Seven members run from front to rear in a machine tower, each between two 60 mm square tubes whose axes are 985 mm apart. Most only brace the frame or support a plate.

Two carry more. Each holds a pair of short arms, 65 and 705 mm from its rear end, that reach inward to a belt conveyor. Conveyor and drive put 200 N on a side, and a fitter may lean on it with another 500 N. The load acts 190 mm inward from the member's axis. Crates are gripped off those belts, so the member's own bending should stay below 1 mm. Wet food hall. Year's need: seven.

The clear length is 985 - 60 = 925 mm. I size for the two that carry the conveyor and cut all seven alike, so one saw setting does.

Putting the whole 700 N at the middle, which is harsher than the two real points, gives 162 N m. Box tube of 40 x 40 x 2 mm has a section modulus of 3668 mm³, so it sees 44 MPa and sags 0.8 mm. A 30 x 30 x 2 mm tube would sag 2.0 mm.

The offset adds a twist of 700 x 0.19 = 133 N m. Even if one end took all of it, the shear stress in the closed section would be 23 MPa; an open angle or channel would twist far more.

The material is 304 tube, sawn square, without holes. It is 20 mm narrower than its neighbours, which leaves room for the weld.

The part in build123d (millimetres):

```python
"""Tower side rail."""

from build123d import *

TUBE_60, TUBE_50, TUBE_40, TUBE_30, TUBE_20 = (60, 60, 3), (50, 50, 2.5), (40, 40, 2), (30, 30, 2), (20, 20, 1.5)
HALF_60, HALF_50, HALF_40, HALF_30, HALF_20 = (tube[0] / 2 for tube in (TUBE_60, TUBE_50, TUBE_40, TUBE_30, TUBE_20))
TOWER_Y = [-1690, -705]
TOWER_D = TOWER_Y[1] - TOWER_Y[0]


def box_section(tube):
    width, height, wall = tube
    with BuildSketch() as section:
        RectangleRounded(width, height, wall)
        Rectangle(width - 2 * wall, height - 2 * wall, mode=Mode.SUBTRACT)
    return section.sketch


with BuildPart() as piece:
    extrude(box_section(TUBE_40), TOWER_D - 2 * HALF_60)

result = piece.part
```
